A toy's gearbox, 33 g with its motor, hangs under a plastic deck. Two pegs, 13.5 mm from here along its length, locate it; this part must hold it up against the deck, and come off between finger and thumb.

Datum: the gearbox's middle; y across, z up, in mm.
- Gearbox: sides at y ±9, underside at z -11.4.
- Deck: z 11.4 to 13.2, with a slot on each side from y 9.3 to 12.7, 8.3 long.
- Two 1 mm leads run along one side of the gearbox at z 4 and 5. They must not be pinched.
- Moving pins pass below the deck at y ±15.7.
- No rattle: the drive's torque reverses slightly at every step.
- Direct sun, up to 35 °C.

Quantity: 100,000 a year.

A U goes round the gearbox from below, and its legs hook into the deck's slots. Their inner faces stand at y 10.4, which leaves 1.4 mm for the 1 mm leads; the outer faces at 12.6 stay clear of the moving pins.

With that gap alone the gearbox could swing sideways. So each leg has a heel between z -6 and -3, below the leads, that comes within 0.05 mm of the gearbox. The leg also bends over this heel.

The hooks catch 0.9 mm of deck and stand 3.2 mm above it, where fingers reach them. With legs 2.2 mm thick and 8 mm wide I estimate a pinch of about 5 N. A pad in the bed is 0.15 mm too high, to press the gearbox up and stop the rattle. The heights of strap and gearbox, some 25 mm each, together scatter by about ±0.1 mm in moulding, so with a pad only 0.04 mm too high some gearboxes would hang up to 0.06 mm loose. At 0.15 mm, a squeeze of 0.05 to 0.25 mm is left. The bed gives way at about 65 N a millimetre, until after some 0.05 mm its bending tips the heels against the gearbox; from there on it is about twice as stiff. So it presses with about 3 to 30 N, and friction under the hooks adds at most 5 N to the pinch. The tipping also draws the hooks in by some 0.3 mm, which leaves 0.6 mm of catch.

ABS is springy enough for the snap. Moulded on edge, the whole outline, hooks included, lies in the mould's opening direction and needs no slide.

The part in CadQuery (millimetres):

```python
"""Gearbox strap. A U under the gearbox, whose hooks snap up through the deck; its bed presses with a pad. The origin is the gearbox's middle; x runs across (the brief's y), y up (the brief's z) and z along the gearbox."""

from math import radians, tan
import cadquery as cq

SLIP = 0.05
FINE_DRAFT = 0.6
CASE_HALF_H = 11.4
CASE_HALF_W = 9
DECK_UNDER, DECK_T = CASE_HALF_H, 1.8
DECK_TOP = DECK_UNDER + DECK_T
STRAP_W = 8
STRAP_T = 2.2
STRAP_IN = 10.4
STRAP_R = 0.8
STRAP_BARB = 1
HOOK_H = 3.2
STRAP_PAD, STRAP_PRELOAD, STRAP_HEEL = (4, 0.4), 0.15, (-6, -3)  # the preload exceeds the moulding scatter of 0.1


def slope(depth, draft=FINE_DRAFT):
    return abs(depth) * tan(radians(draft))


def strap_section(thin):
    out, inner, bed, top, catch = STRAP_IN + STRAP_T - thin, STRAP_IN + thin, -CASE_HALF_H - STRAP_PAD[1] - thin, DECK_TOP + HOOK_H - thin, DECK_TOP + thin
    heel, (low, high) = CASE_HALF_W + SLIP + thin, STRAP_HEEL
    side = [(out, bed - STRAP_T + 2 * thin), (out, catch), (out + STRAP_BARB, catch), (out + STRAP_BARB, DECK_TOP + 0.6), (out - 0.3, top), (inner, top),
            (inner, high - thin), (heel, high - 1 - thin), (heel, low + 0.5 + thin), (inner, low + thin),
            (inner, bed), (STRAP_PAD[0], bed), (STRAP_PAD[0] / 2, bed + STRAP_PAD[1] + STRAP_PRELOAD)]
    return (
        cq.Sketch()
        .polygon([*side, *[(-x, y) for x, y in reversed(side)], side[0]])
        .vertices(">>Y[1]")
        .filter(lambda corner: abs(corner.Center().x) > STRAP_PAD[0] + 1)
        .fillet(STRAP_R + thin)
        .reset()
        .vertices("<Y")
        .fillet(STRAP_R + STRAP_T - thin)
        .reset()
    )


# Each leg bends over a heel on the gearbox's side: 6 N a millimetre, so a pinch of 5 N, and up to 5 N more against friction, frees its 0.9 mm catch.
strap = (
    cq.Workplane("XY")
    .placeSketch(
        strap_section(0),
        strap_section(slope(STRAP_W / 2)).moved(cq.Location((0, 0, STRAP_W / 2))),
    )
    .loft(ruled=True)
    .mirror("XY", union=True)
)

result = strap
```
